The lid of a 260 °C hot plate needs something to lift it by. It goes on the lid's right side wall, a plain upright stainless sheet that gets hot in use.

Take the fixing hole as datum. An M5 screw comes through from inside the lid and stands 10.5 mm out of the wall. The wall reaches 17 mm above and 17 mm below this point, and a fixed sheet lies 22 mm below it, reaching 18 mm out from the wall. Outward there are 40 mm free.

Lifting takes about 9 N, upward, with one gloved hand. Someone may also push the open lid by it with 60 N, square to the screw. Fingers should stay clear of the wall. Solvent vapour and isopropanol reach it. We build 500 a year.

A metal knob would carry the wall's heat to the fingers, so this one is phenolic laminate, which insulates and doesn't soften like a common thermoplastic. It is turned from bar: the shape is round, and 500 a year doesn't justify a mould.

A neck 14 mm thick and 10 mm long holds the grip away from the hot wall and keeps the contact area small. The grip is 24 mm across and 12 mm long, which leaves 10 mm to the sheet below. Its edges are rounded to 2 mm for the glove.

The M5 thread is cut straight into the material, 13 mm deep, so the 10.5 mm of screw doesn't bottom. The 60 N push acts 16 mm from the wall, at the middle of the grip. On the neck, less its 5 mm bore, that gives 960 / 265 = 3.6 MPa, which is low for this material.

The model, in CadQuery:

```python
"""Knob. The origin is the fixing hole's centre on the wall's outer face; Z points out of the wall, not up."""

import cadquery as cq

KNOB_D, KNOB_L, KNOB_EDGE = 24, 22, 2
NECK_D = 14
NECK_L = 10
KNOB_THREAD = 13

neck = cq.Workplane("XY").circle(NECK_D / 2).extrude(NECK_L)

knob = (
    cq.Workplane("XY", origin=(0, 0, NECK_L))
    .circle(KNOB_D / 2)
    .extrude(KNOB_L - NECK_L)
    .edges("%CIRCLE")
    .fillet(KNOB_EDGE)
    .union(neck)
    .cut(cq.Workplane("XY").circle(2.5).extrude(KNOB_THREAD))  # M5
)

result = knob
```
